- Fits inside the root end of a quadcopter's square arm and keeps clamping bolts from crushing it.
- Arm: 23 outside, 19 square bore, 2 mm phenolic walls. Datum: the arm's end face and its centreline.
- Upright M3 bolts cross the bore 14 and 51 from the end.
- Horizontal M3 bolts cross it 6 and 45.5 from the end.
- Worst bolt load: 1.3 kN, in a hard landing.
- Three motor leads, 3.4 thick, are already in the bore when the insert goes in. Each runs in a corner, centred 6.5 from both middle planes.
- The bolt holes must line up without measuring.
- Free length past the end face: 3 mm.
- Dry, -20 to 40 °C. Four per aircraft, 1,200 a year.

At 1,200 a year a simple two-part mould pays, and glass-filled PA6 resists the squeeze. The parting plane is one face of a floor 1.6 thick, and pillars, ribs and holes draft 0.6° away from it.

Round pillars, 6.9 across at the parting, surround the upright bolts and reach both walls of the bore. At their slimmer end about 17 mm² remains, so 1.3 kN would give about 75 MPa if the tube's own walls carried nothing. Pairs of ribs 3.4 apart form channels for the horizontal bolts and brace the side walls.

The four corners stay open, so the insert slides in between the leads. Width and height are 18.95, a push fit in the 19 bore. Two ears, 22 across, stop on the arm's end face and set the holes in line. The nose is tapered to start easily.

The model, in build123d:

```python
"""Tube insert."""

from math import radians, tan
from build123d import *

DRAFT = 0.6  # degrees, on pillars, ribs and holes
M3_HOLE = 3.2
TUBE = 23
TUBE_WALL = 2
TUBE_ROOT = 60
ROOT_BOLTS, ROOT_CROSS_BOLTS = (74, 111), (66, 105.5)
ACCESS_D = 6.5  # for a tool's way through; this insert has none
INSERT_W, INSERT_WALL, INSERT_HOLE = TUBE - 2 * TUBE_WALL - 0.05, 1.6, 3.4  # a push fit both ways in the mandrel-made bore
INSERT_NOSE, INSERT_STOP_W, PILLAR_D, PILLAR_LEAD_IN = 6, TUBE - 1, 6.9, 0.4
INSERT_PARTING = -INSERT_HOLE / 2 - INSERT_WALL


def rounded(corners):
    """A polygon of (x, y, corner radius)."""
    area = sum(a[0] * b[1] - b[0] * a[1] for a, b in zip(corners, [*corners[1:], corners[0]]))
    with BuildSketch(mode=Mode.PRIVATE) as sketch:
        Polygon(*[c[:2] for c in corners[::1 if area > 0 else -1]], align=None)
        for x, y, radius in corners:
            if radius:
                fillet(sketch.vertices().sort_by_distance((x, y, 0))[0], radius)
    return sketch.sketch


def section(points):
    """Half a turned section, (radius, height), standing on the XZ plane."""
    with BuildSketch(Plane.XZ, mode=Mode.PRIVATE) as sketch:
        Polygon(*points, align=None)
    return sketch.sketch


end = TUBE_ROOT
bolts = ROOT_BOLTS
cross_bolts = ROOT_CROSS_BOLTS
access = ()

pillars, channels, ways = ([(abs(r - end), 0) for r in places] for places in (bolts, cross_bolts, access))
first, last = min(pillars)[0], max(pillars)[0]
floor, length, w = INSERT_PARTING + INSERT_WALL, last + INSERT_NOSE, INSERT_W / 2
half = [(-INSERT_WALL, INSERT_STOP_W / 2, 0.4), (0, INSERT_STOP_W / 2, 0), (0, w, 0), (length - 4, w, 4), (length, w - 1.5, 1)]
top, foot = (PILLAR_D / 2 - abs(z - INSERT_PARTING) * tan(radians(DRAFT)) for z in (w, -w))
with BuildPart() as pillar:
    revolve(section([(0, -w), (foot - PILLAR_LEAD_IN, -w), (foot, PILLAR_LEAD_IN - w), (PILLAR_D / 2, INSERT_PARTING + INSERT_WALL / 2),
                     (top, w - PILLAR_LEAD_IN), (top - PILLAR_LEAD_IN, w), (0, w)]), Axis.Z)
with BuildPart() as insert:
    extrude(Plane.XY.offset(INSERT_PARTING) * rounded([*half, *[(x, -y, r) for x, y, r in reversed(half)]]), INSERT_WALL)
    with BuildSketch(Plane.XY.offset(floor)):
        with Locations(*channels):
            with GridLocations(INSERT_HOLE + INSERT_WALL, 0, 2, 1):
                Rectangle(INSERT_WALL, INSERT_W)
    extrude(amount=INSERT_HOLE + INSERT_WALL, taper=DRAFT)
    with Locations(*pillars):
        add(pillar.part)
    with BuildSketch(Plane(origin=(0, 0, INSERT_PARTING), x_dir=(1, 0, 0), z_dir=(0, 0, -1))):
        with Locations((first, 0)):
            Rectangle(last - first, INSERT_WALL, align=(Align.MIN, Align.CENTER))
    extrude(amount=w + INSERT_PARTING - 1, taper=DRAFT)
    fillet([e for e in insert.edges().filter_by_position(Axis.Z, INSERT_PARTING - 0.01, floor + 0.01) if e.bounding_box().size.Z < 0.01
            and 1 < e.center().X < length - 1 and abs(e.center().Y) < w - 1], INSERT_WALL / 4)
    with BuildSketch(Plane.XY.offset(INSERT_PARTING)) as holes:
        with Locations(*pillars):
            Circle(M3_HOLE / 2)
        for way_through in ways:
            with Locations(way_through):
                Circle(ACCESS_D / 2)
    extrude(holes.sketch, TUBE, both=True, taper=-DRAFT, mode=Mode.SUBTRACT)

result = insert.part
```
